Inside a window cleaning robot this part roofs an air duct at 5.6 kPa below the room and houses two greased gear trains; every place below repeats half a turn round the centre. It lies at Z 26 on bosses with 2.9 mm screws at (114.5, 6), (87.5, 42.5), (100, -32), (28, -21.5) and (33, 54.5) and a 4 mm peg at (19, -21.5), a foam gasket squeezed to 1.4 mm seals it on the duct's wall, and a fan draws through it at the centre from a 25 mm opening. In each train a shaft at X 73 turns in a rubber-sealed 16 x 5 mm bearing from Z 23 to 28 and carries a 69 mm gear; a 5 mm pin at (35.5, 17.5) carries a 41 mm worm wheel; the worm lies along X at Y 40.9, Z 33.5, on a 28.5 mm motor with a 33 x 1.5 mm face plate at X 12; a lid closes all at Z 45, with 2.2 mm screws at (109, -12.5), (64.5, 37.2), (38.5, -16), (19.2, 49) and (11.5, 21.7). At one end only, a pressure sensor over (102.3, 31.3) reads the duct through a 5 mm silicone tube, which is pressed in from Z 41.5 to 45.5. Tooth forces reach 71 N, and 100,000 are needed a year.

Bearing, pin and motor plate must keep their distances under 71 N, so one PC-ABS moulding holds all three for both trains. Its 2 mm floor, from Z 26 to 28, is the duct's roof and the gears' floor at once, which keeps air and grease apart without another piece; where the shafts pass through it, the bearings' rubber seals do so.

The case walls are about 1.7 mm thick and follow the gears with about 0.9 mm of room. The bearing's seat hangs down into the duct. It is moulded 0.3 mm larger than the bearing, and six ribs that crush by 0.1 mm each hold the ring, which takes up the scatter of moulding.

The pin is pressed into a post. The motor's plate slides down into two drafted grooves, where small upright ribs hold it square, and it closes the open end of the case.

A round hole fits one peg and a short slot the other, so that spacing errors don't jam them. Ears outside the cases carry the screws, clear of the grease.

CAD program (build123d, mm):

```python
"""Inner cover."""

import math
from functools import cache
from build123d import *

WALL = 2
DRAFT = 0.6  # ribs, bosses and bores
LEAD_IN = 0.3
CORNER_R, ROOT_R = WALL / 2, WALL / 4  # inside corners between walls, and at the roots of ribs and bosses
PAD_X = 73  # pad axes, from the middle
DUCT = [(42, -15, 8), (52, -31, 20), (107, -31, 28), (107, 36, 5), (60, 29, 15), (44, 15, 8)]  # half of the suction duct: x, y, corner radius
SMALL_SCREW = (2.2, 6.5)
COVER_SCREWS = [(114.5, 6), (87.5, 42.5), (100, -32), (28, -21.5), (33, 54.5)]  # of one half
GEAR_LID_SCREWS = [(109, -12.5), (64.5, 37.2), (38.5, -16), (19.2, 49), (11.5, 21.7)]
BOSS_D, SMALL_BOSS_D, EAR_D, SMALL_EAR_D = 6.2, 4.8, 9.2, 6.4
COVER_Z, EAR_T, EAR_HOLE = 26, 3, 3.6  # its underside is the roof of the duct, its top the floor of the gear cases
COVER_TOP = COVER_Z + WALL
PEG_AT, PEG_D, PEG_PLAY, PEG_SLOT = (19, -21.5), 4, 0.25, 1
GASKET_SPAN = (-1, 3)
CASE_WALL = 1.7
CASE_GAP = 0.9
CASE_LEDGE = 0.8
GEAR_LID_Z = 45
SENSOR_AT = (102.3, 31.3)
SLEEVE_Z = 41.5
SLEEVE_BORE = 3
SLEEVE_L = 4
SLEEVE_SEAT_D = 4.6
WORM_MODULE, STARTS, WORM_PITCH_D, WORM_TEETH, WORM_GAP = 0.8, 2, 7.2, 48, 0.1  # normal module; the gap is on the centre distance
HELIX = math.degrees(math.asin(STARTS * WORM_MODULE / WORM_PITCH_D))
WORM_PITCH = math.pi * WORM_MODULE / math.cos(math.radians(HELIX))
WORM_WHEEL_R = WORM_TEETH * WORM_PITCH / (2 * math.pi)
WORM_TIP_D = WORM_PITCH_D + 2 * WORM_MODULE
WORM_L = 14
SPUR_MODULE, PINION_TEETH, GEAR_TEETH, SPUR_SHIFT, SPUR_GAP = 1.25, 12, 54, 0.4, 0.15
IDLER_ANGLE, IDLER_REACH = 155, SPUR_MODULE * (PINION_TEETH + GEAR_TEETH) / 2 + SPUR_GAP  # from the pad's axis
IDLER_X, IDLER_Y = PAD_X + IDLER_REACH * math.cos(math.radians(IDLER_ANGLE)), IDLER_REACH * math.sin(math.radians(IDLER_ANGLE))
WORM_Y = IDLER_Y + WORM_WHEEL_R + WORM_PITCH_D / 2 + WORM_GAP
IDLER_HUB_D = 9.5
IDLER_HUB_Z = (32, 44.7)
AXLE_D = 5
AXLE_Z = 27.3
AXLE_PRESS = 0.04
MOTOR_X = 12
MOTOR_D = 28.5
MOTOR_GAP = 0.35
PLATE_W = 33
PLATE_T = 1.5
PLATE_TONGUE = (22, 3.5)
PLATE_PLAY = 0.05
BEARING_D = 16
BEARING_W = 5
BEARING_LEDGE_D = 13.4
BEARING_Z = (COVER_TOP - BEARING_W, 41.7)
SEAT_PLAY, SEAT_PRESS, SEAT_RIBS, SEAT_RIB_R, SEAT_LEDGE = 0.3, 0.2, 6, 0.5, 1.5
INLET_SEAL_R = (12.5, 16.2)
CUT = Mode.SUBTRACT


def tan(degrees):
    return math.tan(math.radians(degrees))


def both_ends(places):
    """The places of one half, and the same turned half round."""
    return [*places, *[(-x, -y, *rest) for x, y, *rest in places]]


def turned(*points):
    """A body of revolution about Z from (radius, height) points; a third size rounds that corner."""
    with BuildPart() as body:
        with BuildSketch(Plane.XZ) as profile:
            Polygon(*[point[:2] for point in points], align=None)
            for r, z, corner in (point for point in points if len(point) > 2):
                fillet(profile.vertices().sort_by_distance((r, z, 0))[0], corner)
        revolve(axis=Axis.Z)
    return body.part


def drafted(outline, z_root, z_tip, angle=DRAFT):
    """An outline raised or hung from z_root, and narrowing toward z_tip."""
    way = (0, 0, math.copysign(1, z_tip - z_root))
    with BuildPart() as body:
        extrude(Pos(0, 0, z_root) * outline, abs(z_tip - z_root), dir=way)
        draft([f for f in body.faces() if abs(f.normal_at().Z) < 0.5], Plane((0, 0, z_root), z_dir=way), angle)
    return body.part


def post(d_tip, z_root, z_tip, angle=DRAFT):
    """A boss, or the pin that cores a hole."""
    return turned((0, z_root), (d_tip / 2 + abs(z_tip - z_root) * tan(angle), z_root), (d_tip / 2, z_tip), (0, z_tip))


def footed_post(d_tip, z_root, z_tip):
    """A boss that brings its root's fillet with it, for places close to a wall."""
    r, sunk = d_tip / 2 + abs(z_tip - z_root) * tan(DRAFT), z_root - math.copysign(0.2, z_tip - z_root)
    return turned((0, sunk), (r + ROOT_R + 0.1, sunk), (r + ROOT_R + 0.1, z_root), (r, z_root, ROOT_R), (d_tip / 2, z_tip), (0, z_tip))


def bore(d, z_mouth, z_end, angle=0.0):
    """A hole with a lead-in at its mouth."""
    lead = math.copysign(LEAD_IN, z_end - z_mouth)
    return turned((0, z_mouth), (d / 2 + LEAD_IN, z_mouth), (d / 2, z_mouth + lead), (d / 2 - abs(z_end - z_mouth) * tan(angle), z_end), (0, z_end))


def pilot(screw, z_mouth, z_end):
    return bore(0.8 * screw[0], z_mouth, z_end, DRAFT)


def block(x, y, z_root, z_tip, angle=DRAFT):
    """A drafted rib or pad over the spans x and y."""
    with BuildSketch() as plan:
        with Locations((sum(x) / 2, sum(y) / 2)):
            Rectangle(abs(x[1] - x[0]), abs(y[1] - y[0]))
    return drafted(plan.sketch, z_root, z_tip, angle)


def roots(part, z, way=1):
    """The edges along which walls, ribs and bosses rise from the floor at this height, or with way -1 hang from the ceiling."""
    floors = part.faces().filter_by(Plane.XY).filter_by(lambda f: abs(f.center().Z - z) < 0.01 and f.normal_at().Z * way > 0)
    rising = {edge for face in part.faces() if (face.center().Z - z) * way > 0.05 for edge in face.edges()}
    return [edge for edge in floors.edges() if edge in rising]


def upright_corners(part):
    """The inside corners in which upright walls and bosses meet."""
    found = []
    for edge in part.edges().filter_by(lambda e: abs(e.tangent_at(0.5).Z) > 0.9):
        sides = [face.normal_at(edge @ 0.5) for face in part.faces() if edge in face.edges()]
        if len(sides) == 2 and sides[0].get_angle(sides[1]) > 30 and part.is_inside(edge @ 0.5 + (sides[0] - sides[1]) * 0.05):
            found.append(edge)
    return found


@cache
def duct(grow):
    """The outline of the suction duct, which is the same when turned half round."""
    corners = both_ends(DUCT)
    with BuildSketch() as plan:
        Polygon(*[c[:2] for c in corners], align=None)
        for x, y, r in corners:
            fillet(plan.vertices().sort_by_distance((x, y, 0))[0], r)
        if grow:
            offset(amount=grow)
    return plan.sketch


def gear_case(grow, z_root, z_tip, angle=DRAFT):
    """The room round one drive's gears, worm and motor screws."""
    gear_r, idler_r = SPUR_MODULE * (GEAR_TEETH / 2 + 1 - SPUR_SHIFT), WORM_WHEEL_R + WORM_MODULE
    face, half, taper = MOTOR_X + PLATE_T + PLATE_PLAY, MOTOR_D / 2 + MOTOR_GAP, abs(z_tip - z_root) * tan(angle)
    with BuildPart() as room:
        for x, y, r in ((PAD_X, 0, gear_r), (IDLER_X, IDLER_Y, idler_r)):
            add(Pos(x, y) * post(2 * (r + CASE_GAP + grow - taper), z_root, z_tip, angle))
        for end, top in ((IDLER_X + WORM_L / 2 + 2.5, WORM_TIP_D / 2 + CASE_GAP), (face + 2.8, half)):
            with BuildSketch(mode=Mode.PRIVATE) as plan:
                with Locations((face - grow, WORM_Y - half - grow)):
                    Rectangle(end - face + 2 * grow, half + top + 2 * grow, align=Align.MIN)
                if CORNER_R + grow > 0:
                    fillet(plan.vertices().sort_by(Axis((0, 0, 0), (1, 1, 0)))[-1], CORNER_R + grow)
            add(drafted(plan.sketch, z_root, z_tip, angle))
    return room.part


def plate_posts(z_root, z_tip, grow=0.0):
    """They stand on both sides of a motor, and have the grooves for its plate."""
    x, near, far = (MOTOR_X - CASE_WALL - grow, MOTOR_X + PLATE_T + CASE_WALL + grow), MOTOR_D / 2 + MOTOR_GAP - grow, PLATE_W / 2 + CASE_WALL + grow
    return [block(x, (WORM_Y + side * near, WORM_Y + side * far), z_root, z_tip) for side in (1, -1)]


def motor_room(x_end, half, z_root, z_tip, angle=DRAFT):
    return block((MOTOR_X - 5, x_end), (WORM_Y - half, WORM_Y + half), z_root, z_tip, angle)


def bearing_seat(z_mouth, z_floor):
    """Its ribs crush, and so take up the scatter of the moulding."""
    lead, r = math.copysign(LEAD_IN, z_floor - z_mouth), SEAT_RIB_R
    with BuildPart() as seat:
        add(bore(BEARING_D + SEAT_PLAY, z_mouth, z_floor, DRAFT))
        with PolarLocations((BEARING_D - SEAT_PRESS) / 2 + r, SEAT_RIBS, 180 / SEAT_RIBS):
            add(turned((0, z_floor), (r, z_floor), (r, z_mouth + 4 * lead), (r / 4, z_mouth + lead), (0, z_mouth + lead)), mode=CUT)
    return seat.part


def plate_groove(z_mouth, z_floor):
    """Its walls have draft, and upright ribs on them hold the motor's plate square."""
    taper, r = (z_mouth - z_floor) * tan(DRAFT), SEAT_RIB_R
    wide, long = PLATE_T / 2 + 2 * PLATE_PLAY + taper, PLATE_W / 2 + PLATE_PLAY + taper
    with BuildPart() as groove:
        add(block((-wide, wide), (-long, long), z_mouth, z_floor))
        with GridLocations(PLATE_T + 2 * (PLATE_PLAY + r), PLATE_W - 4 * r, 2, 2):
            add(turned((0, z_floor), (r, z_floor), (r, z_mouth - 4 * LEAD_IN), (r / 4, z_mouth - LEAD_IN), (0, z_mouth - LEAD_IN)), mode=CUT)
    return Pos(MOTOR_X + PLATE_T / 2, WORM_Y) * groove.part


def ear(at, d, toward, z_root, z_tip):
    """A flat lug with a round end, which runs from a screw toward a point."""
    run = Vector(toward) - Vector(at)
    with BuildSketch() as plan:
        with Locations(Vector(at) + run.normalized() * d / 2):
            SlotCenterToCenter(d, d, rotation=math.degrees(math.atan2(run.Y, run.X)))
    return Solid.extrude(Pos(0, 0, z_root) * plan.sketch.face(), (0, 0, z_tip - z_root))


def case_anchor(x, y):
    """The point of a gear case toward which a lug at this place runs."""
    if x < MOTOR_X:
        return IDLER_X, IDLER_Y + 8
    return (x, IDLER_Y) if x < PAD_X / 2 else (PAD_X, 0)


@cache
def make_inner_cover():
    floor, top, half = COVER_TOP, GEAR_LID_Z, MOTOR_D / 2 + MOTOR_GAP
    seat, slot = BEARING_Z[0], (MOTOR_X - PLATE_PLAY, MOTOR_X + PLATE_T + PLATE_PLAY)
    with BuildPart() as case:
        add(gear_case(CASE_WALL, floor, top))
        add(plate_posts(floor, top))
        with Locations(*GEAR_LID_SCREWS):
            add(post(SMALL_BOSS_D - 0.4, floor, top))
        fillet(upright_corners(case.part), CASE_WALL / 2)
        add(gear_case(CASE_WALL + CASE_LEDGE, floor, COVER_Z))
        add(plate_posts(floor, COVER_Z, CASE_LEDGE))
        add([ear(at, SMALL_EAR_D, case_anchor(*at), COVER_Z, floor) for at in GEAR_LID_SCREWS])
        fillet(roots(case.part, floor), ROOT_R)
        add(gear_case(0, top, floor), mode=CUT)
        fillet([edge for edge in roots(case.part, floor) if edge in case.edges(Select.LAST)], CASE_WALL / 2)
        add([ear(at, EAR_D, case_anchor(*at) if at[1] > 0 or at[0] > PAD_X else (at[0], 0), COVER_Z, floor) for at in [*COVER_SCREWS, PEG_AT]])
        with Locations(*GEAR_LID_SCREWS):
            add(pilot(SMALL_SCREW, top, top - 8), mode=CUT)
        add(motor_room(slot[1] + 0.5, half + 0.2, top, floor), mode=CUT)  # the motor's plate closes this end
        add(motor_room(MOTOR_X + 0.2, half, floor, COVER_Z), mode=CUT)
        add(motor_room(slot[1] + 0.1, PLATE_TONGUE[0] / 2 + 0.2, floor, COVER_Z), mode=CUT)
        add(plate_groove(top, floor), mode=CUT)
    with BuildPart() as cover:
        extrude(Pos(0, 0, COVER_Z) * duct(GASKET_SPAN[1] + 0.3), WALL, dir=(0, 0, 1))
        with PolarLocations(0, 2):
            add(case.part)
        with Locations(*both_ends([(IDLER_X, IDLER_Y)])):
            add(footed_post(IDLER_HUB_D, floor, IDLER_HUB_Z[0] - 0.1))
            add(bore(AXLE_D - AXLE_PRESS, IDLER_HUB_Z[0] - 0.1, AXLE_Z), mode=CUT)
        with GridLocations(2 * PAD_X, 0, 2, 1):
            add(footed_post(BEARING_D + 2 * WALL, COVER_Z, seat - SEAT_LEDGE))
            add(bearing_seat(floor, seat), mode=CUT)
            Cylinder(BEARING_LEDGE_D / 2, 2 * floor, mode=CUT)
        Cylinder(INLET_SEAL_R[0], 2 * floor, mode=CUT)
        with Locations(SENSOR_AT):  # standpipe from the duct to the pressure sensor
            add(footed_post(SLEEVE_SEAT_D + 2.6, floor, SLEEVE_Z + SLEEVE_L))
            add(bore(SLEEVE_SEAT_D, SLEEVE_Z + SLEEVE_L, SLEEVE_Z), mode=CUT)
            add(post(SLEEVE_BORE + 0.5, COVER_Z, SLEEVE_Z), mode=CUT)
        with Locations(*both_ends(COVER_SCREWS)):
            add(post(BOSS_D, floor, COVER_Z + EAR_T))
            Cylinder(EAR_HOLE / 2, 2 * (COVER_Z + EAR_T), mode=CUT)
        with BuildSketch(Plane.XY.offset(COVER_Z)):  # a hole and a slot for the base's pegs
            with Locations(PEG_AT):
                Circle((PEG_D + PEG_PLAY) / 2)
            with Locations(both_ends([PEG_AT])[1]):
                SlotCenterToCenter(PEG_SLOT, PEG_D + PEG_PLAY, rotation=math.degrees(math.atan2(*PEG_AT[::-1])))
        extrude(amount=WALL, mode=CUT)
    return cover.part


result = make_inner_cover()
```
